Two of these let a welder open and close a chuck by hand, often with gloves on and in a hurry.

- Each screws to the flat back of a scroll ring, opposite its twin. Two M6 screws enter the ring from below, 100 and 126 mm from the chuck's axis.
- The ring's back is 8.1 mm above a table of 200 mm radius, which the lever sweeps over without touching. Nothing may hang below it there.
- A back plate fills the space inside 82 mm radius.
- The chuck's rim, 141 to 150 mm from the axis, comes down to 6.9 mm above the ring's back face.
- Two hands, one on each lever, must give 60 N m with at most 150 N each.
- A single hand may pull 250 N.
- A shaft passes by, so nothing may reach beyond 245 mm from the axis.
- 1,200 a year.

Sixty newton metres from two hands at 150 N need a radius of at least 200 mm, which is just where the table ends. I let the lever reach 238 mm, so 38 mm stand out beyond the rim to pull on, and the passing shaft stays clear.

There are only 8.1 mm under the ring, so the lever is a flat bar 6 mm thick with 2.1 mm of air below. The screws are countersunk from below to keep that gap free. It starts at 88 mm, outside the back plate.

The pull bends it in its stiff direction. With 250 N at 225 mm, the outer screw's section sees 250 x 99 = 24,750 N mm. A width of 26 mm less the full countersink leaves 583 mm³, so 42 MPa in S355.

It is laser-cut with a curved tip, drilled, tumbled so that no burr cuts a glove, and blackened.

The part in CadQuery (millimetres):

```python
"""Chuck lever."""

import cadquery as cq

CLEAR = {3: 3.4, 4: 4.5, 5: 5.5, 6: 6.6, 8: 9, 10: 11, 12: 13.5}  # ISO 273 medium
SUNK = {5: 11.2, 6: 13.44}  # ISO 10642 heads
LEVER_W, LEVER_T, LEVER_TIP, LEVER_SAG = 26, 6, 238, 8
LEVER_FROM = 88
LEVER_SCREWS = (100, 126)

LEVER_HOLES = [(r, 0) for r in LEVER_SCREWS]

lever = (
    cq.Workplane("XY")
    .moveTo(LEVER_TIP - LEVER_SAG, -LEVER_W / 2)
    .threePointArc((LEVER_TIP, 0), (LEVER_TIP - LEVER_SAG, LEVER_W / 2))
    .lineTo(LEVER_FROM, LEVER_W / 2)
    .lineTo(LEVER_FROM, -LEVER_W / 2)
    .close()
    .extrude(LEVER_T)
    .faces("<Z")
    .workplane(origin=(0, 0, 0))
    .pushPoints(LEVER_HOLES)
    .cskHole(CLEAR[6], SUNK[6], 90)
)

result = lever
```
